The inner half of a toy kitten's turning paw carries the paw's joint and the bar that reaches under the head; 200,000 are needed a year. Measure from the pivot at the mouth of its bearing: a bore of 13.2 mm, tapering by 0.6° a side, 12.5 mm long. Round the mouth, a groove from 8.3 to 14.4 mm radius, 4 mm deep, spans 130°, from 20° above level on the side of the toy's other end down to 20° past the vertical, and its ends must stop the paw after 90°. A hub enters the joint from the far end with a 9.3 mm spigot and two 3 mm dogs, drawn up by a 2.9 mm screw into a 6 mm boss of the outer shell. The toy's middle plane, where a partner paw begins, is 33.3 mm inward, and a muzzle fills a 29 mm radius about the pivot, out to 24.4 mm from that plane. The head's underside is 24.5 mm below the pivot. The outer shell has bosses for two 2.2 mm screws: one 17.5 mm toward the toy's other end and 8.3 mm up, one 14.5 mm toward that end and 38 mm down. It also holds a wheel, whose screw head needs room 10.7 mm toward that end and 22 mm down, and a lamp with an indicator, which this part must back. The foot is 50 mm below the pivot. A child pulls it with 90 N, sideways or fore and aft.

Two loads shape this part: a bending moment across the joint and a torque about it, each 90 x 0.05 = 4.5 N m. A hollow journal, 13 mm outside and 9.4 mm inside, fills the bearing's length and takes the bending. The 90 N itself would draw it out of the bearing; the hub and its screw hold that. Two notches in its end take the hub's dogs.

A lug beside it takes the torque. It spans 40°, so the 130° groove leaves 90° of swing. It runs from 8.7 to 14 mm radius and is 3.6 mm high. At a mean radius of 11.35 mm, 4.5 N m becomes 396 N, or about 21 MPa on its side. The journal bears the reaction, but the hub's dogs feel none of this torque.

The cover is ABS, injection moulded, with 2 mm walls at the inner face and the bar's top. Two 1.2 mm webs tie the bar to the inner face.

The bar is hollowed to a 29.2 mm radius to pass the muzzle. It ends 0.55 mm short of the middle plane. Play in the joint can let it touch its partner, so the end is rounded by 1.3 mm to lead past.

The model, in CadQuery:

```python
"""Paw cover A, as it stands at the toy's front left.

x runs outward from the toy's middle plane, y from the toy's middle to its rear, z up from the ground.
The pivot at the mouth of the bearing lies at (33.3, -28.5, 50).
"""

import math
import cadquery as cq
from cadquery.selectors import NearestToPointSelector

DRAFT = 0.6
SHUT_OFF = 3  # lean of the edges along which the halves of a mould meet
WALL = 1.6
RIB = 1.2
GAP = 0.15  # between mouldings that lie in each other
SMALL_CLEAR = 2.5
LARGE_CLEAR = 3.2
LARGE_BOSS = 6
PIVOT_Y = 28.5
PIVOT_Z = 50
AXLE_Y, AXLE_Z = 17.8, 28
MUZZLE_X = 24.4
MUZZLE_CORNER = 10
PAW_IN, PAW_OUT, SEAM_X, MIDDLE_GAP = 33.4, 45.5, 26, 1.1
PAW_FRONT, SILL_Y, PAW_TOP, PAW_BOTTOM = -43.7, -4, 65.9, 1.8
PAW_EDGE, PAW_TOP_EDGE, PAW_TOE, RIM_EDGE = 11, 4.8, 15, 0.8
BAR_TOP, BAR_FILLET, BAR_END_EDGE = 22.5, 7, 1.3
SCOOP_RADIUS = 29.2  # hollow in the bar that passes the muzzle
BUMPER_X, BUMPER_Y, BUMPER_EDGE = 43.5, -23.5, 3.5
WELL_RADIUS, WELL_MOUTH, WELL_FLOOR = 17.8, 13, 37.9
WELL_FLOOR_T = 2.2
PAW_SCREW, BAR_SCREW = (-11, 58.3), (-14, 12)
COVER_WALL = 2  # the cover's inner face and the bar's top bear the toy
PAW_BOSS_X, BAR_BOSS_X, WELL_D, WELL_T = 36.9, 26.5, 4.8, 1.3  # bosses' ends and the screws' wells
SOCKET_D = 9.2
SOCKET_DEEP = 3
LAMP_AT = (34.4, -30.8, 1.3)
LAMP_FLANGE = 1.2
LAMP_WEBS, LAMP_SHELF_Z = (-34.6, -24.3), 10.4  # webs of the cover that back the lamp's flange and its indicator
AXLE_D = 6.2
TUBE_X = 20.8
JOURNAL_D = 13
JOURNAL_BORE = 9.4
COLLAR_D = 16.6
DOG_WIDE, DOG_LONG = 3, 2.5  # two dogs of the hub in the journal's end
LUG_RADIUS = 14
LUG_ANGLE = 40
LUG_HIGH = 3.6
CLICK_ANGLE = 30
LUG_MIDDLE = (COLLAR_D / 2 + 0.4 + LUG_RADIUS) / 2


def tan(degrees):
    return math.tan(math.radians(degrees))


def oblong(x, u0, u1, v0, v1):
    """A rectangle across x, from u0 to u1 in y and from v0 to v1 in z."""
    return cq.Workplane("YZ", origin=(x, (u0 + u1) / 2, (v0 + v1) / 2)).rect(abs(u1 - u0), abs(v1 - v0))


def peg(at, d, length, angle=DRAFT):
    """A round boss along x that is d across at its start and narrows toward its end."""
    at, way, high = cq.Vector(at), cq.Vector(math.copysign(1, length), 0, 0), abs(length)
    if angle:
        return cq.Solid.makeCone(d / 2, d / 2 - high * tan(angle), high, at, way)
    return cq.Solid.makeCylinder(d / 2, high, at, way)


def lead_in(at, way, d, size=0.3):
    """A chamfer at the mouth of a bore."""
    return peg(at, d + 2 * size, way * 2 * size, 45)


def paw_outline(x, inset):
    front, bottom, top = PAW_FRONT + inset, PAW_BOTTOM + inset, PAW_TOP - inset
    toe = PAW_TOE - inset
    bulge = toe * (1 - math.sqrt(0.5))
    return (
        cq.Workplane("YZ", origin=(x, 0, 0))
        .moveTo(front, top)
        .lineTo(front, bottom + toe)
        .threePointArc((front + bulge, bottom + bulge), (front + toe, bottom))
        .lineTo(0, bottom)
        .lineTo(0, top)
        .close()
    )


def bumper_outline(x, inset):
    return oblong(x, BUMPER_Y + inset, 0, inset, 9)


def well_outline(x, radius, mouth, corner):
    """A circle about the axle that opens to the rear, with rounded corners at the mouth."""
    u, v = math.sqrt((radius + corner) ** 2 - (mouth + corner) ** 2), mouth + corner
    k = radius / (radius + corner)
    return (
        cq.Workplane("YZ", origin=(x, -AXLE_Y, AXLE_Z))
        .moveTo(2 * AXLE_Y, mouth)
        .lineTo(u, mouth)
        .tangentArcPoint((u * k, v * k), relative=False)
        .threePointArc((-radius, 0), (u * k, -v * k))
        .tangentArcPoint((u, -mouth), relative=False)
        .lineTo(2 * AXLE_Y, -mouth)
        .close()
        .val()
    )


def paw_side(inset):
    """The rounded side of a paw, from the seam outward."""
    side = paw_outline(SEAM_X - 2, inset).extrude(PAW_OUT - inset - SEAM_X + 2, taper=DRAFT)
    side = (
        side.faces(">X").edges()
        .filter(lambda e: e.Center().y < SILL_Y and e.Center().z < PAW_TOP - 5)
        .fillet(PAW_EDGE - inset)
    )
    return (
        side.faces(">Z").edges()
        .filter(lambda e: e.Center().y < SILL_Y and e.Center().x > SEAM_X - 1)
        .fillet(PAW_TOP_EDGE - inset)
    )


def paw_skin(inset):
    """The side with its bumper and wheel well."""
    bumper = (
        bumper_outline(SEAM_X - 2, inset)
        .extrude(BUMPER_X - inset - SEAM_X + 2, taper=DRAFT)
        .edges()
        .filter(lambda e: e.Center().x > SEAM_X and e.Center().y < -1 and e.Center().z < 8)
        .fillet(BUMPER_EDGE - inset)
    )
    floor, deep = WELL_FLOOR - (inset + WELL_FLOOR_T - WALL), 12
    radius, mouth, lean = WELL_RADIUS + inset - 0.1, WELL_MOUTH + inset, deep * tan(DRAFT)
    well = cq.Solid.makeLoft(
        [
            well_outline(floor, radius, mouth, 2),
            well_outline(floor + deep, radius + lean, mouth + lean, 2 - lean),
        ],
        True,
    )
    return paw_side(inset).union(bumper).cut(well)


def bar_skin(inset=0):
    """The lower bar, from the seam to the middle."""
    bumper = (
        bumper_outline(SEAM_X + 2, inset)
        .extrude(-SEAM_X - 2, taper=DRAFT)
        .edges(NearestToPointSelector((SEAM_X / 2 + 1, BUMPER_Y + inset, inset)))
        .fillet(BUMPER_EDGE - inset)
    )
    return paw_outline(SEAM_X + 2, inset).extrude(-SEAM_X - 2, taper=DRAFT).union(bumper)


def paw_space(inset=0):
    """What the head and the other paws leave to a paw: an L, cut off at the sill and the middle."""
    thin = min(inset, WALL)  # the sill and the bar's end bear little
    space = oblong(PAW_OUT, -65, SILL_Y - thin, -15, 85).extrude(MIDDLE_GAP / 2 + thin - PAW_OUT, taper=SHUT_OFF)
    corner = (PAW_IN + inset, BAR_TOP - inset + (PAW_IN - SEAM_X) * tan(DRAFT))
    opening = (
        cq.Workplane("XZ")
        .polyline([(0, BAR_TOP - inset - SEAM_X * tan(DRAFT)), corner, (corner[0], 90), (0, 90)])
        .close()
        .extrude(70)
        .edges(NearestToPointSelector((corner[0], -35, corner[1])))
        .fillet(BAR_FILLET + inset)
    )
    corner = (MUZZLE_X + 0.6 + inset, SCOOP_RADIUS + inset)
    scoop = (
        cq.Workplane("XZ", origin=(0, -PIVOT_Y, PIVOT_Z))
        .polyline([(0, 0), (corner[0], 0), corner, (0, corner[1] + corner[0] * tan(DRAFT))])
        .close()
        .revolve(360, (0, 0, 0), (1, 0, 0))
        .edges(">X")
        .fillet(MUZZLE_CORNER + 0.6 + inset)
    )
    return space.cut(opening).cut(scoop)


def make_paw_cover_a():
    """The inner face, the sill and half of the lower bar; it lies inside the shell's rim."""
    space, inner_space = paw_space(), paw_space(COVER_WALL)
    beyond_seam = oblong(SEAM_X, -70, 10, -20, 90).extrude(40)

    inset = space.cut(inner_space).intersect(paw_skin(WALL + GAP)).intersect(beyond_seam)
    hollow = bar_skin(WALL).intersect(inner_space)

    # Two webs tie the bar to the inner face; their feet back the lamp, and a shelf backs its indicator
    reach = LAMP_AT[0] + 6
    webs = oblong(reach, PAW_FRONT, LAMP_WEBS[0] + RIB / 2, LAMP_SHELF_Z, LAMP_SHELF_Z + RIB).extrude(1 - reach, taper=-DRAFT)
    for y in LAMP_WEBS:
        webs = webs.union(oblong(reach, y, y + RIB, PAW_BOTTOM, AXLE_Z).extrude(1 - reach, taper=-DRAFT))
    webs = (
        webs.cut(peg((PAW_IN + COVER_WALL - 0.6, -AXLE_Y, AXLE_Z), 2 * (WELL_RADIUS + WALL) + 1, 10, -DRAFT))
        .intersect(paw_space(WALL / 2))
        .cut(beyond_seam.cut(paw_side(WALL + LAMP_FLANGE)))
        .intersect(bar_skin(WALL / 2).union(beyond_seam))
    )

    cover = bar_skin().intersect(space).cut(beyond_seam)
    # The bar's end is rounded all round, so that it leads past its partner; the shell's rounded edges run on along the bar
    cover = cover.edges(
        NearestToPointSelector((SEAM_X / 2, PAW_FRONT, BAR_TOP)) + NearestToPointSelector((SEAM_X / 2, SILL_Y, 0))
    ).fillet(RIM_EDGE)
    cover = cover.faces("<X").edges().fillet(BAR_END_EDGE)
    cover = cover.cut(hollow)
    cover = cover.cut(oblong(SEAM_X - 0.4, BAR_SCREW[0] - 2.2, BAR_SCREW[0] + 2.2, -1, WALL + 0.2).extrude(1))  # clears the shell's gate
    cover = cover.union(inset).union(webs)

    # Sunk screws, and room for the head of the wheel's screw
    for (y, z), start, end in ((PAW_SCREW, PAW_IN, PAW_BOSS_X), (BAR_SCREW, MIDDLE_GAP / 2, BAR_BOSS_X)):
        cover = (
            cover.union(peg((end, y, z), WELL_D + 2 * WELL_T, -(end - start - 1), -DRAFT))
            .cut(peg((end - WELL_T, y, z), WELL_D, -(end - WELL_T - start), -DRAFT))
            .cut(peg((end, y, z), SMALL_CLEAR, -WELL_T, 0))
        )
    cover = cover.cut(peg((PAW_IN + 1, -AXLE_Y, AXLE_Z), AXLE_D, COVER_WALL, 0))

    # The hollow journal, with two notches for the hub's dogs, and the socket for the shell's boss
    root, length = (PAW_IN, -PIVOT_Y, PIVOT_Z), PAW_IN - TUBE_X
    tip = (TUBE_X, -PIVOT_Y, PIVOT_Z)
    journal = cq.Workplane(obj=peg(root, JOURNAL_D, -length)).faces("<X").edges().chamfer(0.4)
    notches = (
        cq.Workplane("YZ", origin=tip)
        .transformed(rotate=(0, 0, CLICK_ANGLE))
        .rect(2 * JOURNAL_D, DOG_WIDE)
        .extrude(DOG_LONG + 0.2, taper=SHUT_OFF)
    )
    cover = (
        cover.union(journal)
        .union(peg(root, JOURNAL_D + 1, -0.7, 45))
        .cut(peg(tip, JOURNAL_BORE, length))
        .cut(lead_in(tip, 1, JOURNAL_BORE))
        .cut(notches)
    )
    socket_end = (PAW_IN + COVER_WALL + SOCKET_DEEP, -PIVOT_Y, PIVOT_Z)
    cover = (
        cover.union(peg((PAW_IN + COVER_WALL, -PIVOT_Y, PIVOT_Z), SOCKET_D, SOCKET_DEEP))
        .cut(peg(socket_end, LARGE_BOSS + 0.2, -SOCKET_DEEP))
        .cut(lead_in(socket_end, -1, LARGE_BOSS + 0.2))
        .cut(peg(root, LARGE_CLEAR, COVER_WALL, 0))
    )

    # The stop lug takes the torque of a child's pull to the end of the bearing's groove, past the hub; the journal bears the reaction
    far = 3 * LUG_RADIUS
    side = far * tan(LUG_ANGLE / 2)
    lug = (
        cq.Workplane("YZ", origin=root)
        .polyline([(0, 0), (far, -side), (far, side)])
        .close()
        .extrude(-LUG_HIGH, taper=DRAFT)
        .intersect(cq.Workplane(obj=peg(root, 2 * LUG_RADIUS, -LUG_HIGH)))
        .cut(peg(root, COLLAR_D + 0.8, -LUG_HIGH, -DRAFT))
    )
    return cover.union(lug).cut(peg((PAW_IN + COVER_WALL, LUG_MIDDLE - PIVOT_Y, PIVOT_Z), 2, -LUG_HIGH))


result = make_paw_cover_a()
```
